In a colon robot, one shaft on each side carries a gearmotor's torque to two wheels, one above it and one below. The wheels' thrusts on the shaft should cancel. Positions run along the shaft from the robot's nose face, in mm.

- Gearmotor: shaft Ø1.5 with a flat 0.55 from its axis, reaching from 22.6 forward to 19.3. Stall torque 9.9 mNm, 312 rpm unloaded.
- Front ball bearing: bore 1.016, width 1.191, from 0.2.
- Wheels: 11 teeth, normal module 0.4, helix 31°, axes 4.12 from the shaft's axis. Right-hand at 10.4, below; left-hand at 14.9, above; both 30° off the vertical, toward the robot's flank. Each must turn at 4/11 of the shaft's speed.
- Room: Ø2.6 up to 8, Ø4.7 up to 17.8, then Ø5.8 up to 22. There a wall with an Ø4.7 hole begins, which stops the gearmotor's face at 22.6. An Ø8.8 gear on the second wheel's axis reaches into the front of the wider room, its near face 2.35 from the shaft's axis.
- Seal: a foam washer Ø4 x 1.2 round the motor shaft, to be squeezed to 0.8 against the gearmotor's face.
- Wet with body fluid and rinse water.
- 20 a year.

The speed ratio fixes four starts, and cancelling the thrust fixes one right-hand and one left-hand thread. Each is 3.2 mm long and 3.9 mm over its tips, with a 1.3 mm neck between them where the tool runs out.

Stiffness settles the material. With 3 N in the middle of a 22 mm span, a 2 mm steel shank bends by 0.004 mm. In acetal it would bend by 0.3 mm, more than the backlash. Stainless 303 turns well and stands the wet. Stall torque puts only 16 x 9.9 / (π x 2³) = 6 MPa of shear in the shank.

The front ends in a 1.0 mm journal, with a 1.5 mm collar against the bearing's inner ring. The rear is a 5.4 mm hub, bored 2.7 mm deep for the motor shaft, with a cross hole for an M1.6 set screw on the flat. Its front edge is chamfered 0.7 mm to clear the neighbouring gear, and its rear edge 0.5 mm.

CAD program (CadQuery, mm):

```python
"""Double worm. Along z, which counts from the nose face; -y points up. The opposed hands cancel the thrust."""

from math import cos, pi, radians, sin, tan
import cadquery as cq

TILT = 30
FIRST_AXLE = {1: 6.9, -1: 10.4}  # -1: the lower wheel's axle; 1: an axle one gear's pitch diameter ahead of the upper wheel's
EDGE = 0.15
WORM_MODULE = 0.4
WORM_STARTS = 4
LEAD_ANGLE = 31
WORM_FLANK = 23  # the pressure angle as it shows in a section along the worm's axis
WORM_PITCH_R = WORM_STARTS * WORM_MODULE / sin(radians(LEAD_ANGLE)) / 2
WORM_R, WORM_ROOT_R = WORM_PITCH_R + WORM_MODULE, WORM_PITCH_R - 1.25 * WORM_MODULE
WORM_LEAD = WORM_STARTS * pi * WORM_MODULE / cos(radians(LEAD_ANGLE))
WORM_GROOVE = WORM_LEAD / WORM_STARTS / 2 + 0.04  # along the axis, on the pitch line
WORM_L, WORM_SHANK_D, WORM_COLLAR_D, WORM_COLLAR_L = 3.2, 2, 1.5, 0.5
SPUR_MODULE = 0.4
SPUR_TEETH = 20
WHEEL_Y = {1: FIRST_AXLE[1] + SPUR_MODULE * SPUR_TEETH, -1: FIRST_AXLE[-1]}
DRILL_POINT = 0.3
OUTPUT_D = 1.5
COUPLING_D, COUPLING_Y, COUPLING_L, COUPLING_BORE_L, SET_SCREW_Y = 5.4, 18.5, 3.3, 2.7, 20.3
COUPLING_CHAMFER = 0.7  # clears the upper wheel's spur
COUPLING_REAR_CHAMFER = 0.5  # clears the wall that stops the gearhead
SET_SCREW_D = 1.6
BEARING_W = 1.191
BEARING_Y = 0.2
JOURNAL_D = 1
LEVELS = (1, -1)


def turned(*outline):
    """A round piece from its half section, as (radius, z)."""
    return cq.Workplane("XZ").polyline(outline).close().revolve(360, (0, 0, 0), (0, 1, 0))


def drilled(z, d, depth, point=DRILL_POINT):
    """A blind hole with the drill's point, down from height z."""
    return turned((0, 1), (0, -depth - point * d), (d / 2, -depth), (d / 2, 1)).translate((0, 0, z))


def polar(r, angle):
    return r * cos(angle), r * sin(angle)


def groove_width(r):
    return WORM_GROOVE + 2 * (r - WORM_PITCH_R) * tan(radians(WORM_FLANK))


def groove_angle(up):
    """Where a groove of the worm faces its wheel, in the worm's own xy plane."""
    return up * (TILT - 90)


def worm_section(up):
    """The four-start thread for the lower wheel (right hand) or the upper wheel (left hand)."""
    twist = -up * 360 * WORM_L / WORM_LEAD
    half = lambda r: pi * groove_width(r) / WORM_LEAD
    radii = [WORM_ROOT_R + (WORM_R - WORM_ROOT_R) * k / 4 for k in range(5)]
    first, step = radians(groove_angle(up) - twist / 2), 2 * pi / WORM_STARTS
    lobes = cq.Workplane("XY", origin=(0, 0, WHEEL_Y[up] - WORM_L / 2)).moveTo(*polar(WORM_R, first - half(WORM_R)))
    for k in range(WORM_STARTS):
        middle = first + k * step
        lobes = (
            lobes
            .spline([polar(r, middle - half(r)) for r in radii[-2::-1]], includeCurrent=True)
            .threePointArc(polar(WORM_ROOT_R, middle), polar(WORM_ROOT_R, middle + half(WORM_ROOT_R)))
            .spline([polar(r, middle + half(r)) for r in radii[1:]], includeCurrent=True)
            .threePointArc(polar(WORM_R, middle + step / 2), polar(WORM_R, middle + step - half(WORM_R)))
        )
    return lobes.close().twistExtrude(WORM_L, twist)


def worm_outline():
    """Half section of the worm's shaft as (radius, z), from the journal's tip to the coupling's face."""
    shoulder, end = BEARING_Y + BEARING_W, COUPLING_Y + COUPLING_L
    journal, collar, shank, hub = JOURNAL_D / 2, WORM_COLLAR_D / 2, WORM_SHANK_D / 2, COUPLING_D / 2
    return [(journal - EDGE, BEARING_Y), (journal, BEARING_Y + EDGE), (journal, shoulder), (collar, shoulder),
            (collar, shoulder + WORM_COLLAR_L), (shank, shoulder + WORM_COLLAR_L + shank - collar), (shank, COUPLING_Y),
            (hub - COUPLING_CHAMFER, COUPLING_Y), (hub, COUPLING_Y + COUPLING_CHAMFER), (hub, end - COUPLING_REAR_CHAMFER), (hub - COUPLING_REAR_CHAMFER, end)]


end = COUPLING_Y + COUPLING_L
part = turned((0, BEARING_Y), *worm_outline(), (0, end))
for up in LEVELS:
    part = part.union(worm_section(up))
bore = drilled(end, OUTPUT_D, COUPLING_BORE_L)
set_screw = cq.Workplane("YZ").center(0, SET_SCREW_Y).circle(SET_SCREW_D / 2).extrude(COUPLING_D, both=True)

result = part.cut(bore).cut(set_screw)
```
